A track is tensioned by sliding its idler wheel, which hangs on a 40 mm square steel bar with 2 mm corners. Design the guide that this bar slides in.

Datum: the bar's axis, at the upright 16 mm stop pin pressed through the bar, with a new track taut. From there the bar must go 40 mm back and 25 mm out, and the pin stops it there. The pin is 55 long, centred on the axis.

The guide stands on a flat seat 25 mm below the axis, which leaves room for the pin; a cross member meets its side at 25 mm. A plate on the bar comes back to 58 mm ahead of the datum, the bar's tail out to 92 mm behind.

The track's pull goes into a screw behind the bar, but side pushes reach the guide from the idler, 241 mm ahead. Expect mud. Quantity: 100 a year.

Side pushes from an idler far out in front call for a long, close guide. Seat and cross member both lie 25 mm from the axis, so a 50 x 50 x 5 box tube in S235 fits as sawn and is welded to both.

A tube's inside is not true enough to slide in, so it is broached to 41 mm square. That leaves 0.5 mm a side round the bar, and 4.5 mm of wall on the flats.

The length is 140 mm, from 88 behind the datum to 52 ahead. The bar fills all of it at both ends of travel, and the plate stays 6 mm clear when drawn back.

Slots in top and bottom take the pin. They are 17 wide for the 16 mm pin, and 81 long: 65 of travel plus the pin. Both ends of the pin meet the stops together, so the bar is not tipped.

CAD program (CadQuery, mm):

```python
"""Fork guide. The origin is on the bar's axis at the guide's rear end; z points ahead to the idler, y up. The brief's datum is at z = 88.

GUIDE_TO and STOP_PIN_Y are places along the whole machine; only their difference counts here.
"""

import cadquery as cq

GUIDE_TUBE = (50, 50, 5, 10)
SLIDE_BACK, SLIDE_OUT = 40, 25  # back to get the track off, out to take up its wear
TONGUE = 40
TONGUE_R = 2
GUIDE_L = 140
GUIDE_TO = 536
GUIDE_BORE = TONGUE + 1
STOP_PIN_D = 16
STOP_PIN_Y = 484
STOP_SLOT_W = 17


def rounded(w, h, r, length):
    return cq.Workplane("XY").rect(w, h).extrude(length).edges("|Z").fillet(r)


STOP_SLOT = (STOP_PIN_Y + (SLIDE_OUT - SLIDE_BACK) / 2 - GUIDE_TO + GUIDE_L, SLIDE_OUT + SLIDE_BACK + STOP_PIN_D)  # middle, length

w, h, wall, r = GUIDE_TUBE
stop_slot = (
    cq.Workplane(cq.Plane(origin=(0, 0, STOP_SLOT[0]), xDir=(0, 0, 1), normal=(0, 1, 0)))
    .slot2D(STOP_SLOT[1], STOP_SLOT_W)
    .extrude(h, both=True)
)

result = (
    rounded(w, h, r, GUIDE_L)
    .cut(rounded(GUIDE_BORE, GUIDE_BORE, TONGUE_R, GUIDE_L))
    .cut(stop_slot)
)
```
